A tracked mower's frame has one lengthwise member on each side, from which the cutter deck hangs. Measured from its rear end, which butts square against a cross tube, its centre line runs 740 mm forward and there meets a 50 mm square tube that turns 45 degrees inward. Two pivot bosses, 24.8 mm in diameter and 63 mm long, pass through it crosswise at mid-height, 235 and 685 mm from the rear end; struts support it from below at 120 and 660 mm, and an actuator's bracket stands on top at 340 mm. If the deck grounds, the rear boss takes 1,340 N upward and 3.6 kN rearward, and the actuator pulls its bracket forward with the same 3.6 kN, 77 mm above the centre line. It works outdoors in wet grass, and 600 are needed a year, left and right together.

The front joint sets the outside at 50 mm square, so I take S235 box tube with a 2.5 mm wall. Between the struts, 1,340 N at the rear boss bends it there with 1,340 × 115 × 425 / 540 = 121 N m. The actuator's pull turns the bracket with 3,600 × 77 = 277 N m, which adds 277 × 115 / 540 = 59 N m at the boss. Over a section modulus of about 7,000 mm³ these 180 N m are 26 MPa, and the lengthwise force adds about 11. At the bracket the bending peaks at 91 + 113 = 204 N m, or 29 MPa, and the lengthwise force adds 8 in the undrilled tube. Both places come to about 37 MPa, far below the steel's yield point of 235.

The tube is sawn square at the rear and at 22.5 degrees at the front. Half the corner angle on each tube makes both cut faces the same size, so the weld runs round matching edges.

Two 25 mm holes go through both side walls, which lets each boss be welded on both sides and keeps its axis square. At mid-height they cost little bending strength. They also make the rail symmetrical top to bottom: turned over, the left rail is the right one. It is welded into the frame and powder coated with it.

The part in build123d (millimetres):

```python
"""Side rail."""

import math
from build123d import *

TUBE, TUBE_WALL, TUBE_R = 50, 2.5, 4
BULKHEAD_Y = 250
RAIL_END = 1040
RAIL_START = BULKHEAD_Y + TUBE
MITRE = 22.5
PIVOT_YS = (985, 535)  # front, rear
BOSS_D = 25


def polar(r, angle):
    return r * math.cos(math.radians(angle)), r * math.sin(math.radians(angle))


def box_section(w, h):
    with BuildSketch(mode=Mode.PRIVATE) as sketch:
        RectangleRounded(w, h, TUBE_R)
        RectangleRounded(w - 2 * TUBE_WALL, h - 2 * TUBE_WALL, TUBE_R - TUBE_WALL, mode=Mode.SUBTRACT)
    return sketch.sketch


def mitre(x, angle):
    """The saw's plane through a tube along X, facing +X."""
    return Plane(origin=(x, 0, 0), z_dir=(*polar(1, -angle), 0))


with BuildPart() as rail:
    extrude(Plane.YZ * box_section(TUBE, TUBE), amount=RAIL_END - RAIL_START + TUBE)
    split(bisect_by=mitre(RAIL_END - RAIL_START, -MITRE), keep=Keep.BOTTOM)
    with BuildSketch(Plane.XZ):
        with Locations(*[(y - RAIL_START, 0) for y in PIVOT_YS]):
            Circle(BOSS_D / 2)
    extrude(amount=TUBE, both=True, mode=Mode.SUBTRACT)

result = rail.part
```
